Cover for the electronics and tool socket at the end of a massage robot's arm, just above the client; 200 a year, often wiped.

Datum: the last joint's axis on the mounting plate's face, z toward the tool. The plate is a trapezium: 156 wide at y −60, bowed out 5 there, and 66 wide at y 42, corners R17. M3 screws come through it at (±55, −42).

The tool socket is 40 in diameter and 51 high, at y −16. The tool's neck, 50 across, meets this cover at z 58 on a plane tilted 10 degrees; it falls toward +x, turned 10 degrees toward +y. An M6 locking screw is reached from −x at z 44.

A circuit board fills x 21 to 49, y −47 to 12, its plugs reaching z 24 near y −3 to −14. A camera pod starts at y 42.5, and its 2 mm cable enters at x −19.

One moulded shell of white PC-ABS, 2.5 mm thick and 2.1 at the foot of its leaning front, covers the lot and leaves no ledges to clean. It follows the plate's outline, and its roof rises at 30 degrees, from low in front to about 66 mm at the back. Over the plugs that leaves several millimetres. The walls lean inward as they rise, so it draws from the tool.

Round the socket the roof grows into a stem. Inside it is at least 44.6 mm wide, over 2 mm clear of the socket. It ends 0.5 mm short of the tool's neck, so that the tool seats on the metal socket and never on plastic. The stem's root is rounded to 1.5 mm.

Two bosses take melted-in M3 inserts from below, so no screw shows from the client's side. A 7 mm hole admits the key to the locking screw; it lies across the draw, so it is drilled after moulding. At the rear edge an arch 5 wide and 4.5 high passes the camera's cable; the core forms it, without a slide.

CAD program (build123d, mm):

```python
"""Camera housing. Its open edge, on the mounting plate's face, lies at z = 121 here."""

import math
from functools import cache
from types import SimpleNamespace as Sizes
from build123d import *

UP = (Align.CENTER, Align.CENTER, Align.MIN)
TO_X = Rot(0, 90, 0)
PITCH = {2: 0.4, 3: 0.5, 4: 0.7, 5: 0.8, 6: 1, 8: 1.25, 10: 1.5}
TAP_DRILL = {3: 2.5, 4: 3.3, 5: 4.2, 6: 5, 8: 6.8, 10: 8.5}
SCREW_HEAD = {2: (3.8, 1.5), 3: (5.5, 2.5), 4: (7, 3), 5: (8.5, 4), 6: (10, 5), 8: (13, 6), 10: (16, 8)}  # ISO 4762: diameter and key
STEM_Y = -16
BEND_WAY = 10
SEAM = 1
J6_FACE = 73
COVER_WALL = 2.5
HOUSING_FLANGE = 4
HOUSING_WALL = 2
REAR_WALL = 12
OUTPUT_FLANGE = 5
BRAKE_LENGTH = 13
BRAKE_HUB = 6
ENCODER_RING = 6.5
ENCODER_POST = 15
DRIVE_POST = 8
BOARD = 1.6
J6_SUNK = 5
HUB = Sizes(r=29, pcd=51, pilot_length=3, sunk=4, way=30, lean=12, leaning=(0, 45, 135, 180, 225, 315), seat=12.5, spot=9, dowel=270)
SMALL = Sizes(name="small", length=77, bearing=(25, 37, 7), inner=(12, 21, 5), tube_bore=10, shaft_bore=18, brake_d=56, post_r=24, lead_r=21.2, lead_hole=3.5, board_d=57, socket_r=20, motor_r=23.4, plug="bus",
              pole=1.28, pole_ring=30, code_r=17.5)


def joint_size(size, rear, **given):
    j = Sizes(size=size, rear=rear, **given)
    j.rotor_z = j.in_z - 2.5
    j.stack_z = j.rotor_z - 1 - j.stack
    j.wall_z = j.out_z - rear.length
    j.back_z = j.wall_z - REAR_WALL
    j.brake_z = j.back_z - BRAKE_LENGTH
    j.ring_z = j.brake_z - BRAKE_HUB - ENCODER_RING
    j.tail_z = j.ring_z + 3
    j.encoder_z = j.brake_z - ENCODER_POST - BOARD
    j.drive_z = j.encoder_z - DRIVE_POST - BOARD
    j.link_z = j.out_z + OUTPUT_FLANGE
    j.seat_d, j.recess_d = j.body_d + 2 * HOUSING_WALL, j.flange_d + 8
    j.recess = j.link_z + HOUSING_FLANGE - SEAM
    j.spot_d = j.out_pcd + SCREW_HEAD[j.out_m][0] + 2
    j.hub = j.pilot > j.out_pcd
    j.pilot_z = j.link_z + (HUB.pilot_length if j.hub else 4)
    j.dowel = Rot(0, 0, HUB.dowel) * Pos(HUB.pcd / 2, 0) if j.hub else Pos(j.out_pcd / 2, 0)
    return j


S14 = joint_size(14, SMALL, flange_d=74, flange_t=7, pcd=64, n=8, m=3, body_d=54, depth=26, out_z=19, bore=14, shaft_d=18, out_d=45, out_pcd=34, out_n=8, out_m=3,
                 in_d=27, in_z=-32.5, pilot=42, stator_d=50, stack=8, winding=4, gap_d=35, rotor_bore=28, rim=1.6, collar_d=34)
J6_SEAT = Pos(0, 0, J6_FACE - J6_SUNK + HOUSING_FLANGE) * Rot(0, 0, -30)
J6_WEB = Pos(0, 0, J6_SEAT.position.Z + S14.link_z)
FLANGE_WEB = 9
FLANGE_Z = J6_WEB.position.Z + FLANGE_WEB
SENSOR_LENGTH = 13
ADAPTER = 3
ADAPTER_Z = FLANGE_Z + SENSOR_LENGTH
WEDGE_TOP, WEDGE_AXIS, WEDGE_SLOPE, WEDGE_CORNER, WEDGE_BOW, WEDGE_EDGE = ADAPTER_Z + ADAPTER, 166, 30, 17, 5, 3.5
WEDGE_ABOVE, WEDGE_BELOW = (-60, 78, 42, 33), (-53, 73, 40, 30)  # front y and half width, rear y and half width
WEDGE_SCREWS = [(55, -42), (-55, -42)]
POD = Sizes(at=Pos(-31, 67.25, WEDGE_TOP), length=46, width=49.5, height=36, corner=8, edge=4, screws=[(-45, 48), (-13.5, 73)], way_x=-19)  # the camera's case beside the housing
STEM_R, STEM_ROOT, STEM_SEAM, STEM_SLANT, STEM_GAP = 25, 1.5, 179, 10, 0.5  # the gap lets the plug seat on the socket
PLUG_LOCK = Sizes(m=6, z=165, angle=180, length=12, dog=4, dog_length=3)  # the set screw ISO 4028 whose dog point locks the plug


def turned(points):
    """A body of revolution about z through points (radius, z) or (radius, z, corner)."""
    with BuildPart() as body:
        with BuildSketch(Plane.XZ) as section:
            Polygon(*[p[:2] for p in points], align=None)
            for r, z, corner in (p for p in points if len(p) == 3):
                (fillet if corner > 0 else chamfer)(section.vertices().sort_by_distance((r, z))[0], abs(corner))
        revolve(axis=Axis.Z)
    return body.part


def bush(bore, outside, z0, z1):
    return turned([(bore / 2, z0), (outside / 2, z0), (outside / 2, z1), (bore / 2, z1)])


def holes(kind, d, depth, places):
    """Holes that run down from their places. Kinds: drill and tap (both through), ream (through), blind tap, flat (a counterbore)."""
    return Sizes(kind=kind, d=d, depth=depth, places=places)


def cut_holes(groups):
    cutters = []
    for h in groups:
        cutter = Solid.make_cylinder(h.d / 2, h.depth, -Plane.XY)
        if h.kind == "blind tap":
            cutter = cutter.fuse(Solid.make_cylinder(TAP_DRILL[h.d] / 2, h.depth + 3 * PITCH[h.d], -Plane.XY))
        cutters += [place * cutter for place in h.places]
    add(cutters, mode=Mode.SUBTRACT)


def beyond(frame):
    """All that lies on the +z side of a frame."""
    return frame * Solid.make_box(3000, 3000, 1500, Plane((-1500, -1500, 0)))


def wedge_outline(sizes, wall=0, stretch=1):
    front, wide, rear, narrow = sizes
    with BuildSketch() as outline:
        with BuildLine():
            bow = ThreePointArc((-wide, front * stretch), (0, (front - WEDGE_BOW) * stretch), (wide, front * stretch))
            Polyline(bow @ 1, (narrow, rear * stretch), (-narrow, rear * stretch), bow @ 0)
        make_face()
        fillet(outline.vertices(), WEDGE_CORNER)
        if wall:
            offset(amount=-wall)
    return outline.sketch


@cache
def wedge_skin(wall=0):
    cosine = math.cos(math.radians(WEDGE_SLOPE))
    with BuildPart() as body:
        loft([Pos(0, 0, WEDGE_TOP) * wedge_outline(WEDGE_ABOVE, wall), Pos(0, 0, WEDGE_AXIS - wall / cosine) * Rot(WEDGE_SLOPE, 0, 0) * wedge_outline(WEDGE_BELOW, wall, 1 / cosine)])
        fillet(max(body.faces(), key=lambda f: f.normal_at().Z).edges(), WEDGE_EDGE - wall)
        with Locations((0, STEM_Y, WEDGE_TOP + 2)):  # the stem
            Cone(STEM_R + 0.9 - wall, STEM_R - 0.2 - wall, 62, align=UP)
        fillet(body.faces().filter_by(GeomType.CONE).edges().filter_by(GeomType.CIRCLE, reverse=True), STEM_ROOT + wall)
        add(beyond(Pos(0, STEM_Y, STEM_SEAM - STEM_GAP) * Rot(0, 0, BEND_WAY) * Rot(0, STEM_SLANT, 0)) & Pos(0, STEM_Y, 0) * bush(0, 2 * STEM_R + 1, 0, 200), mode=Mode.SUBTRACT)
    return body.part


def coax_way():
    """An arch for the camera's cable, under the walls of housing and pod."""
    with BuildPart() as way:
        with BuildSketch(Plane.XZ.offset(-WEDGE_ABOVE[2])) as arch, Locations((POD.way_x, WEDGE_TOP)):
            Trapezoid(5, 4.5, 85, align=(Align.CENTER, Align.MIN))
            fillet(arch.vertices().group_by(Axis.Y)[-1], 1.5)
        extrude(amount=2 * COVER_WALL, both=True)
    return way.part


def camera_housing_side(wall):
    with BuildPart() as side:
        add(wedge_skin(wall))
        if wall:  # bosses for two inserts
            with Locations(*WEDGE_SCREWS):
                add(turned([(2, WEDGE_TOP), (3.8, WEDGE_TOP), (4.2, WEDGE_TOP + 25), (0, WEDGE_TOP + 25), (0, WEDGE_TOP + 17), (1.8, WEDGE_TOP + 17), (2, WEDGE_TOP + 6)]), mode=Mode.SUBTRACT)
            add(coax_way() & wedge_skin())
    return side.part


def camera_housing_holes():  # for the coupling screw
    return [holes("drill", PLUG_LOCK.m + 1, 2 * COVER_WALL, [Pos(0, STEM_Y, 0) * plug_lock_place(STEM_R + 1)])]


def plug_lock_place(radius):
    return Rot(0, 0, PLUG_LOCK.angle) * Pos(radius, 0, PLUG_LOCK.z) * TO_X


with BuildPart() as housing:
    add(camera_housing_side(0))
    add(camera_housing_side(COVER_WALL), mode=Mode.SUBTRACT)
    cut_holes(camera_housing_holes())

result = housing.part
```
